This one carries a flight motor at the end of a quadcopter arm. Take the motor's axis as datum, with the arm running inward to the body. Two clamps on the arm offer flat tops, 3.5 mm above the tube: one 22 mm outboard, one 26 mm inboard. Each has M2.5 screws 22 mm apart, centred on the arm.

Buyers' motors use M3 in any of three patterns: a cross of 19 mm along and 16 mm across the arm, four on a 25 mm circle, or three on a 32 mm circle. The shaft's end may poke through below. Thrust is 12.3 N upward. The speed controller and wires get tied down inboard of the motor.

When folded, the next arm lies parallel at 41 mm, with the same plate on it. The part must be light, and our shop can't cut carbon. 8,000 a year.

Thrust acts between two supports 48 mm apart: 12.3 × 22 × 26 / 48 = 147 N mm. The weakest section is across the motor's axis, where 23.6 mm of width is left between the holes. In a 1.5 mm sheet that gives 17 MPa, against about 100 for phenolic laminate. Aluminium would be stronger but weigh nearly twice as much, so I rout the plate from phenolic.

It is 40 mm wide, which leaves 1 mm to its neighbour when folded. All three motor patterns are drilled at 3.2 mm, round a 9 mm hexagonal opening for the shaft's end. Four 2.7 mm holes meet the clamps.

Inboard, a tail runs to 78 mm from the axis, with two pairs of slots for ties; two more slots lie across the plate beside the motor. Every routed corner has a 1.2 mm radius. The tail is free at its end, and a knock there is the likeliest way to break the plate.

The part in FreeCAD (millimetres):

```python
"""Motor plate."""

import FreeCAD as App
import Part
from FreeCAD import Vector
from math import cos, pi, radians, sin, sqrt, tan

PLATE_T = 1.5
CORNER_R = 1.2  # every corner of the frame's plates
M25_CLEAR = 2.7
M3_CLEAR = 3.2
CLAMPS_AT = (22, -26)  # from the motor's centre
CLAMP_PITCH = 22
MOUNT_OUTLINE = [(24.5, 7), (26, 9), (26, 12.5), (22, 16.5), (12, 16.5), (8.5, 20), (-9, 20), (-12.5, 16.5), (-26, 16.5), (-31, 12),
                 (-39, 12), (-41, 13), (-47, 13), (-49, 12), (-54, 12), (-56, 13), (-61, 13), (-63, 12), (-68, 12), (-70, 13), (-74, 13), (-78, 9)]
MOUNT_HEX_AF = 9
MOUNT_BOLTS = (19, 16, 25, 32)  # flight motor's M3 patterns: along, across, four on a circle, three on a circle
MOUNT_CROSS_BONES, MOUNT_CROSS_BONE = (17, -22.5), (16, 6.6)
MOUNT_TAIL_BONES, MOUNT_TAIL_Y, MOUNT_TAIL_BONE = (-43, -65), 5.7, (15, 5.6)


def across_x(points):
    """Half an outline and its mirror image in the x axis."""
    return points + [(x, -y) for x, y in reversed(points)]


def across_y(points):
    """Half an outline and its mirror image in the y axis."""
    return points + [(-x, y) for x, y in reversed(points)]


def fourfold(*points):
    """The points and their mirror images in both axes."""
    return [q for x, y in points for q in dict.fromkeys([(x, y), (-x, y), (-x, -y), (x, -y)])]


def turned(x, y, angle):
    return x * cos(radians(angle)) - y * sin(radians(angle)), x * sin(radians(angle)) + y * cos(radians(angle))


def rounded(points, radius=CORNER_R):
    """A plate with the given outline, its corners rounded."""
    corners = []
    for i, point in enumerate(points):
        p = Vector(*point, 0)
        to_last = (Vector(*points[i - 1], 0) - p).normalize()
        to_next = (Vector(*points[(i + 1) % len(points)], 0) - p).normalize()
        half = to_last.getAngle(to_next) / 2
        setback = radius / tan(half)
        inward = (to_last + to_next).normalize()
        middle = p + inward * (radius / sin(half) - radius)
        corners.append((p + to_last * setback, middle, p + to_next * setback))
    edges = []
    for i, (start, middle, end) in enumerate(corners):
        edges.append(Part.LineSegment(corners[i - 1][2], start).toShape())
        edges.append(Part.Arc(start, middle, end).toShape())
    return Part.Face(Part.Wire(edges)).extrude(Vector(0, 0, PLATE_T))


def bone(length, width):
    """A slot with widened ends, for a strap or a cable tie."""
    x, y = length / 2, width / 2
    return rounded(across_x(across_y([(x, 0.3 * y), (x - 0.6 * y, y), (x - 1.35 * y, y), (x - 2 * y, 0.65 * y)])))


def hole(x, y, diameter):
    return Part.makeCylinder(diameter / 2, PLATE_T + 2, Vector(x, y, -1))


along, across, four, three = MOUNT_BOLTS
plate = rounded(across_x(MOUNT_OUTLINE))

cuts = [rounded([turned(0, MOUNT_HEX_AF / sqrt(3), a) for a in range(0, 360, 60)])]
cross_bone = bone(*MOUNT_CROSS_BONE).rotated(Vector(0, 0, 0), Vector(0, 0, 1), 90)
cuts += [cross_bone.translated(Vector(x, 0, 0)) for x in MOUNT_CROSS_BONES]
tail_bone = bone(*MOUNT_TAIL_BONE)
cuts += [tail_bone.translated(Vector(x, y, 0)) for x, y in across_x([(x, MOUNT_TAIL_Y) for x in MOUNT_TAIL_BONES])]

cuts += [hole(x, y, M3_CLEAR) for x, y in fourfold((along / 2, 0), (0, across / 2))]
cuts += [hole(*turned(four / 2, 0, a), M3_CLEAR) for a in (45, 135, 225, 315)]
cuts += [hole(*turned(three / 2, 0, a), M3_CLEAR) for a in (60, 180, 300)]
cuts += [hole(x, y, M25_CLEAR) for x, y in across_x([(x, CLAMP_PITCH / 2) for x in CLAMPS_AT])]

result = plate.cut(cuts)
Part.show(result)
```
